The cabinet's sheet hood is screwed to a welded steel liner. It lies tight on the liner's left wall; at the right wall there is a gap, nominally 2 mm, which varies by 1 either way with the welding. Tightening the two M5 screws there would pull the hood out of shape. Design what fills the gap at each screw.

The screw's axis is 18 mm above the hood's lower edge. The hood is already in place when the gap is measured, so the filler has to come in from below, before the screw. Under the edge there is over 400 mm of free height, down to the shop floor. It sees clamping force only, in a shop with coolant mist. Fifty a year, two to a cell.

The gap is only known once the hood is on, so the answer is a set of flat shims from 1 to 3 mm thick, with 2 mm as the nominal one. The fitter picks the one that fills the gap.

They are S235 sheet, cut by laser: one outline serves every thickness. Tumbling takes off the burrs, which would otherwise add to the thickness, and zinc plating keeps off rust.

Each shim is 30 × 48 mm with 3 mm corners. From the centre of its Ø5.5 hole it reaches 15 mm to either side and upward, so the sheet is backed all round the screw. Downward it runs 33 mm. It therefore stands 15 mm out under the hood's edge, as a grip for pushing it up and lining up the hole.

CAD program (FreeCAD, mm):

```python
"""Hood shim. Chosen from 1 to 3 thick to suit the welded liner. Drawn lying: y is its height. It slides up under the hood's edge, and stands out below it as a grip."""

import math

import FreeCAD as App
import Part
from FreeCAD import Vector

Z = Vector(0, 0, 1)
CABINET_FLOOR = 469
HOOD_ROOM, HOOD_SHIM_RIM = 2, 15  # the hood lies on the liner's left wall, and has this room at the right one; a shim fills it at each screw
THREADS = {3: (0.5, 3.4, 5.5, 2.5), 4: (0.7, 4.5, 7, 3), 5: (0.8, 5.5, 8.5, 4), 6: (1, 6.6, 10, 5), 8: (1.25, 9, 13, 6),
           10: (1.5, 11, 16, 8), 12: (1.75, 14, 18, 10), 16: (2, 18, 24, 14)}


def clearance(points, way, m, depth):
    """Clearance holes that come with the blank: cut by the laser, printed, or in a bought part."""
    return [Part.makeCylinder(THREADS[m][1] / 2, depth, p, way * -1) for p in points]


def at_z(z, points):
    return [Vector(x, y, z) for x, y in points]


def flat(shape, thickness, holes=()):
    """A plate on z = 0; holes are (points, screw size) pairs."""
    plate = shape.extrude(Z * thickness)
    for points, m in holes:
        plate = plate.cut(clearance(at_z(thickness, points), Z, m, thickness))
    return plate


def rounded(width, height, corner, centre=(0, 0)):
    x, y = width / 2 - corner, height / 2 - corner
    arcs = []
    for i, (dx, dy) in enumerate([(x, y), (-x, y), (-x, -y), (x, -y)]):
        circle = Part.Circle(Vector(centre[0] + dx, centre[1] + dy, 0), Z, corner)
        arcs.append(Part.ArcOfCircle(circle, i * math.pi / 2, (i + 1) * math.pi / 2))
    edges = []
    for arc, following in zip(arcs, arcs[1:] + arcs[:1]):
        edges += [arc.toShape(), Part.LineSegment(arc.EndPoint, following.StartPoint).toShape()]
    return Part.Face(Part.Wire(edges))


HOOD_SCREWS = [(420, CABINET_FLOOR + 18), (800, CABINET_FLOOR + 18)]

drop = HOOD_SCREWS[0][1] - CABINET_FLOOR

result = flat(rounded(2 * HOOD_SHIM_RIM, drop + 2 * HOOD_SHIM_RIM, 3, (0, -drop / 2)), HOOD_ROOM, [([(0, 0)], 5)])
Part.show(result)
```
